- The handle of a toy dumbbell, held in a robot's closed fist; it joins two hollow heads, 33 mm across.
- Datum: middle of the grip, along the bar's axis.
- Fist: 20 mm wide, bore 7.3 mm. The bar may turn in it.
- Heads: faces at ±10.2. Each has a 7.2 mm bore that ends at ±16.2 inside the head, in a hollow that runs on to ±32.7 and narrows to about 4.2 mm.
- One head is closed by welding after the bar is in; the other must go on once the bar lies in the fist.
- A child may pull the second head off. The bar must then stay in the first head, as it is small enough to choke on by itself.
- Each dumbbell weighs about 15 g. 200,000 bars a year, for indoor toys.

The two ends have different jobs. One must never come out, so it has a flange, 9.4 mm across and 1.6 thick, behind the 7.2 mm bore of the head that is welded shut. A thin stem runs on to 32.5 mm, 0.2 short of the hollow's end, and keeps the bar from being pushed in.

The other end stays free until the bar lies in the fist, and must then snap into its head. It is slit for 11.5 mm into two prongs with barbs 7.9 mm across. Each prong bends by 0.43 mm in the bore, where the corners of its barb, 2.2 mm to each side of the middle, touch first. Its section is a segment of the round shank, 2.1 mm thick, with the outer face 1.23 mm from the neutral axis. With 9.3 mm to the slit's root, the strain is 3 x 1.23 x 0.43/9.3² = 1.8%. Acetal stands that again and again, which is why I choose it. The barbs' back faces slope at 45°, so a hard pull frees the head without breaking it.

The shank is 7 mm across, 0.3 under the fist's bore. Grooves from both sides leave a 1.8 mm web in its middle, so it cools evenly. The mould parts along the axis.

The model, in FreeCAD:

```python
"""Dumbbell bar."""

import math
import FreeCAD as App
import Part
from FreeCAD import Vector


def lean(height, degrees):
    return height * math.tan(math.radians(degrees))


PLATES = (33, 26.8, 22, 17)
PLATE_T = 5
TIP_L = 4
BAR_D, BAR_SEAT, GRIP = 7, 6, 20.4
BAR_SLIT, BARB, BARB_WIDE = (2.8, 11.5), 0.45, 4.4  # one end of the bar is a pair of prongs
BAR_FLANGE, BAR_STEM = (9.4, 1.6), 3.4  # the other is shut in its head


def pad(u0, u1, v0, v1, top, base, draft):
    """A drafted extrusion of an oblong."""
    by = lean(top - base, draft)
    wedge = Part.makeWedge(u0, base, -v1, -v1 + by, u0 + by, u1, top, -v0, -v0 - by, u1 - by)
    return wedge.rotated(Vector(0, 0, 0), Vector(1, 0, 0), 90)


def turned(profile):
    """A body of revolution about the X axis from (radius, height) corners."""
    points = [Vector(h, r, 0) for r, h in profile]
    face = Part.Face(Part.makePolygon(points + points[:1]))
    return face.revolve(Vector(0, 0, 0), Vector(1, 0, 0), 360)


def make_dumbbell_bar():
    """Lies in the fist, along X. Its flange is welded shut in one head, so that it never comes free as a small part;
    the other head snaps on the barbs. Each head is too wide for the small-parts cylinder of EN 71-1."""
    r, seat, (slit, prong), (flange, thick) = BAR_D / 2, GRIP / 2 + BAR_SEAT, BAR_SLIT, BAR_FLANGE
    tip = seat + 2.6
    stem = GRIP / 2 + len(PLATES) * PLATE_T + TIP_L - 1.7  # ends 0.2 short of the floor of the head's tip
    shank = turned([
        (0, -stem), (BAR_STEM / 2, -stem), (BAR_STEM / 2, -seat - thick), (flange / 2, -seat - thick),
        (flange / 2, -seat), (r, -seat), (r, seat + 0.8), (r - 0.6, tip), (0, tip),
    ])
    barbs = turned([
        (0, seat), (r, seat), (r + BARB, seat + BARB), (r + BARB, seat + 0.8), (r - 0.6, tip), (0, tip),
    ])
    barbs = barbs.rotated(Vector(0, 0, 0), Vector(1, 0, 0), 90)  # the seam goes on top, where it is cut away
    barbs = barbs.common(Part.makeBox(2 * tip, 2 * BAR_D, BARB_WIDE, Vector(0, -BAR_D, -BARB_WIDE / 2)))
    bar = shank.fuse(barbs).removeSplitter()

    hollows = [
        pad(tip - prong, tip + 1, -slit / 2, slit / 2, BAR_D, 0, -1),
        pad(1 - seat, tip - prong - 2, -slit / 2, slit / 2, BAR_D, 0.9, -1),
    ]
    for hollow in hollows:
        bar = bar.cut(hollow)
        bar = bar.cut(hollow.rotated(Vector(0, 0, 0), Vector(1, 0, 0), 180))
    return bar.removeSplitter()


result = make_dumbbell_bar()
Part.show(result)
```
